In a motor's holding brake, this part carries two friction rings and passes their torque to a toothed hub on the shaft. The rings are 56 mm outside, 46 inside and 1.2 thick; one is bonded to each side. The hub has twelve teeth, 4 mm wide with 0.8 mm corners, 28 mm across the roots and 33 across the tips. The part must slide along them by a few tenths of a millimetre each time the brake opens, and the shaft should rock as little as that allows.

Three fixed sleeves stand round it and leave a circle of 57.2 mm. The brake holds up to 3.6 N m at standstill and turns free at up to 4,000 rpm. Damp air can condense inside. Make 10,000 a year.

Torque is small here; sliding freely for years is the harder task. A rusted spline would hold the linings against their plates, so the disc is 304 stainless. It is also not drawn towards the brake's magnet.

It is a flat stamping, 1.5 mm thick and 56 mm across, level with the linings and 0.6 mm clear of the sleeves. A compound die cuts spline and rim in one stroke, so they are concentric and the disc runs true.

The spline is the hub's outline with 0.1 mm of play. At about 15 mm radius that is 0.4° of rock, the price of free sliding. The 3.6 N m makes 236 N at the teeth. Even if only three of the twelve bear, the pressure stays near 30 MPa.

Between spline and lining bore 6.4 mm of plain steel remains, which keeps adhesive away from the teeth.

The model, in CadQuery:

```python
"""Brake disc."""

import cadquery as cq

DISC_D = 56
DISC_T = 1.5
SPLINES, SPLINE_ROOT, SPLINE_TIP, SPLINE_W = 12, 28, 33, 4
SPLINE_PLAY = 0.1


def spline(height, play=0):
    tooth = (
        cq.Workplane("XY")
        .box(
            SPLINE_TIP - SPLINE_ROOT + play,
            SPLINE_W + play,
            height,
            centered=(True, True, False),
        )
        .edges("|Z")
        .fillet(0.8)
        .val()
    )
    teeth = (
        cq.Workplane("XY")
        .polarArray(SPLINE_ROOT / 2, 0, 360, SPLINES)
        .eachpoint(lambda loc: tooth.moved(loc))
    )
    return cq.Workplane("XY").circle((SPLINE_ROOT + play) / 2).extrude(height).union(teeth)


disc = (
    cq.Workplane("XY")
    .circle(DISC_D / 2)
    .extrude(DISC_T)
    .cut(spline(DISC_T, SPLINE_PLAY))
)

result = disc
```
